A toy robot's torso leans forward on two pairs of cross axles, and at each pair one connector makes the bend. The lower and the upper axle (4.7 mm over the tips, 1.8 mm arms) meet at 22.5 degrees, and each ends 4.4 mm short of the point where their axes cross; the next pieces begin 12.1 mm or more from that point. The upper body, some 140 g, hangs about 45 mm ahead, so each connector takes about 31 N mm in the plane of the bend, and about 400 N mm if a finger presses the head down with 5 N while the base is held. It is in plain view and should look smooth from the sides. 100,000 a year.

A plain 7.4 mm tube with a 16 mm bend looks smooth and reaches 11.9 mm along both axles. The difficulty is the mould. One side core can form the straight leg's cross socket, but a second one would have to pull at 22.5 degrees to it.

I avoid that slide. The slanted socket is formed by blades on the two mould halves, through three windows that open in turn to one side and the other. Opposite each window stays a bridge of wall. Two cheeks grip the axle, and the three bridges, in the plane of the bend, stop it from tipping. Their middles are about 2.6 mm apart, so 31 N mm puts some 12 N on a bridge. A finger's 400 N mm would put about 150 N there; this is the weak spot, and is to be tested.

The windows face front and rear, which leaves the flanks closed. The bend itself is cored from the straight socket's floor, to avoid a thick lump there. ABS is stiff enough for the torso's weight.

The model, in CadQuery:

```python
"""Bent connector. A smooth tube with a bend in its middle and a cross socket in each end. In the slanted one two cheeks grip the axle, and three bridges keep it from tipping."""

from math import cos, radians, sin, tan
import cadquery as cq

M = 8  # one module of the grid
BEAM_W = 7.4
LEG_L = 11.9
HOLE = 4.9
PLAY, GRIP = 0.2, 0.04  # of what turns and of what is pushed together; for the cross grips, the moulds are matched to 0.01 a piece
AXLE_D = HOLE - PLAY
CROSS_D, CROSS_FREE, CROSS_ARM = AXLE_D - GRIP, AXLE_D + GRIP, 1.84  # a cross hole is oval, so that its wall springs: 10 to 20 N push an axle in
LEAN, WAIST_BEND = 22.5, 2 * M  # the bent connectors' angle, by which the torso leans forward, and their radius
BRIDGES = [(-1, 2.8, 6.3), (1, 6.3, 9.5), (-1, 9.5, LEG_L)]  # of their slanted socket: the open side, and from where to where along the leg
PANEL_DRAFT = 3


def slanted(shape):
    """Turns a piece from the straight leg to the slanted one."""
    return shape.rotate((0, 0, 0), (0, 0, 1), 180 + LEAN)


def cross_hole(length=M):
    """A straight cross hole along x, its middle at M: it grips the axle along y, and is clear of it along z."""
    section = cq.Workplane("YZ", origin=(M - length / 2, 0, 0))
    grip = section.rect(M, CROSS_ARM).extrude(length).intersect(section.circle(CROSS_D / 2).extrude(length))
    free = section.rect(CROSS_ARM, M).extrude(length).intersect(section.circle(CROSS_FREE / 2).extrude(length))
    return grip.union(free)


def bridge_window(side, start, end, width=CROSS_D):
    """A tapered window along y in the bent connector's slanted leg, from outside to the leg's middle."""
    angle = radians(180 + LEAN)
    along = cq.Vector(cos(angle), sin(angle), 0)
    normal = cq.Vector(-sin(angle), cos(angle), 0)
    sections = []
    for out in (0, M):
        flare = 2 * out * tan(radians(PANEL_DRAFT))
        origin = along * ((start + end) / 2) + cq.Vector(0, side * out, 0)
        plane = cq.Plane(origin=origin, xDir=along, normal=normal)
        sections.append(cq.Workplane(plane).rect(end - start + flare, width + flare).val())
    return cq.Workplane(obj=cq.Solid.makeLoft(sections, True))


bend = WAIST_BEND * tan(radians(LEAN / 2))
section = cq.Workplane("YZ", origin=(bend, 0, 0))
leg = section.circle(BEAM_W / 2).extrude(LEG_L - bend)
piece = (
    section.circle(BEAM_W / 2)
    .revolve(LEAN, (-WAIST_BEND, 0, 0), (-WAIST_BEND, 1, 0))
    .union(leg)
    .union(slanted(leg))
)

socket = cross_hole(M + 0.2)
piece = piece.cut(socket).cut(slanted(socket.rotate((0, 0, 0), (1, 0, 0), 90)))

# the bend is cored from the straight socket's floor
core = cq.Solid.makeCone(1.25, 1.2, 5.4, cq.Vector(M / 2, 0, 0), cq.Vector(-1, 0, 0))
piece = piece.cut(cq.Workplane(obj=core))

for bridge in BRIDGES:  # the mould's halves form each bridge through a window opposite it
    piece = piece.cut(bridge_window(*bridge))

result = piece
```
